Two angular-contact bearings, mounted back to back, hold a reducer's output. They must run without play, yet bearing widths and housing depths vary from unit to unit. We need a part that takes up the difference.

It goes between the upper bearing's inner ring and the shoulder of the plate that clamps it. The inner ring is 70 mm in bore and 76 mm across its face. The plate's journal is 69.995 mm, its shoulder 76 mm. From the ring's face to the shoulder the gap is nominally 1.5 mm, and up to 1.8 mm in some units. The fitter measures it each time.

Allow 1 kN of axial load. The outer ring and balls must stay free. The reducer's grease surrounds the part. One per unit, 300 units a year.

A flat ring does this, provided its thickness can be set for each unit. I cut it by laser from 2 mm spring steel sheet and grind it to the measured gap, nominally 1.5 mm. Even a 1.8 mm gap leaves 0.2 mm to grind off, so both faces come out flat and parallel. A stack of thin foils would save the grinding, but it adds joints that settle under load.

The bore is 70.4 mm, 0.2 mm clear of the journal all round, so the ring drops on and is not asked to centre anything. The outside is 76 mm, level with the shoulder and the inner ring's face, and so it touches neither balls nor outer ring.

The face has 640 mm², and 1 kN presses it with 1.6 MPa.

The part in CadQuery (millimetres):

```python
"""Preload shim. Preloads the two main bearings, back to back. Their widths may ask for up to 0.3 more."""

import cadquery as cq

MAIN_BEARING = (70, 90, 10)
RIM_D = 76
SHIM_T = 1.5

PRELOAD_SHIM = (MAIN_BEARING[0] + 0.4, RIM_D)


def make_ring(bore, outside, width):
    return cq.Workplane("XY").circle(outside / 2).circle(bore / 2).extrude(width)


result = make_ring(*PRELOAD_SHIM, SHIM_T)
```
